Two battery modules slide into a steel tunnel, one from each end, and rest on a pair of these rails.

Take the middle of the tunnel's length and its inside floor as datum.
- The rails are welded to the floor, 40 mm each side of the centreline.
- The modules' flat undersides lie 25.4 mm above the floor, and their outer ends 270 mm from the middle.
- Each module weighs 11.5 kg; both rails share the load. Allow five times the weight for bumps.
- At each end a retaining plate is held to the rail by an M5 screw that runs lengthwise, 7 mm below the module's underside.
- The tunnel is closed and dry.
- Yearly need: 120.

A plain bar on edge does this job: 540 mm long and 25.4 mm high, laser-cut from 9.53 mm S235 plate, which welds easily to the floor. That thickness leaves 2.3 mm of steel on each side of the M5 threads in the ends.

Six slots, 70 × 11 mm, take out about a third of the weight. The strip left above each is 7.2 mm high. If the rail's whole share, 113 N, stood over one slot, it would bend to about 12 MPa, or 60 MPa in a fivefold bump.

The outer slots stop 25 mm short of the ends. The threads are 11 mm deep and their drilled holes about 14 mm, so they stay in solid metal. Cutting gives the outline and all the slots in one operation; only the two end holes need a jig.

The model, in build123d:

```python
"""Battery runner. x runs along the tunnel from its middle, y = 0 is the middle of the rail's thickness, and z = 0 is its top, 25.4 mm above the tunnel's inside floor."""

import math
from functools import cache
from build123d import *

TUNNEL_T = 6.35
WALL = 9.53
PITCH = {3: 0.5, 4: 0.7, 5: 0.8, 6: 1, 8: 1.25, 10: 1.5}
TUNNEL_H = 88
RUNNER_H = 25.4
RUNNER_SLOT = (70, 11)
MODULE_END = 270
RUNNER_TOP = TUNNEL_T + RUNNER_H - TUNNEL_H
RETAINER_ROWS = (RUNNER_TOP - 7, RUNNER_TOP + 18)
CUT = Mode.SUBTRACT


def half_section(*corners):
    """Half section of a turned piece, from corners (diameter, z) or (diameter, z, chamfer)."""
    points = []
    for k, (d, z, *edge) in enumerate(corners):
        here = Vector(d / 2, z)
        beside = [Vector(c[0] / 2, c[1]) for c in (corners[k - 1], corners[(k + 1) % len(corners)])]
        points += [here + (p - here).normalized() * edge[0] for p in beside] if edge else [here]
    with BuildSketch(Plane.XZ) as section:
        Polygon(*points, align=None)
    return section.sketch


@cache
def hole_form(*corners):
    return Solid.revolve(half_section(*corners).face(), 360, Axis.Z)


def point(d, angle=140):
    """Length of a drill's point."""
    return d / 2 / math.tan(math.radians(angle / 2))


def tapped(m, depth, pitches=3):
    """A blind tapped hole under each current location, drilled some pitches deeper than its thread."""
    core, floor = round(m - PITCH[m] + 0.049, 1), depth + pitches * PITCH[m]
    add(hole_form((0, 0), (m, 0), (m, -depth), (core, -depth), (core, -floor), (0, -floor - point(core))), mode=CUT)


def spots(normal, points):
    """Places on a face that looks along normal."""
    return [Location(Plane(p, z_dir=normal)) for p in points]


with BuildPart() as runner:
    with BuildSketch(Plane.XZ):
        Rectangle(2 * MODULE_END, RUNNER_H, align=(Align.CENTER, Align.MAX))
        with Locations((0, -RUNNER_H / 2)), GridLocations(RUNNER_SLOT[0] + 14, 0, 6, 1):
            SlotOverall(*RUNNER_SLOT, mode=CUT)
    extrude(amount=WALL / 2, both=True)
    for s in (-1, 1):
        with Locations(*spots((s, 0, 0), [(s * MODULE_END, 0, RETAINER_ROWS[0] - RUNNER_TOP)])):
            tapped(5, 11)

result = runner.part
```
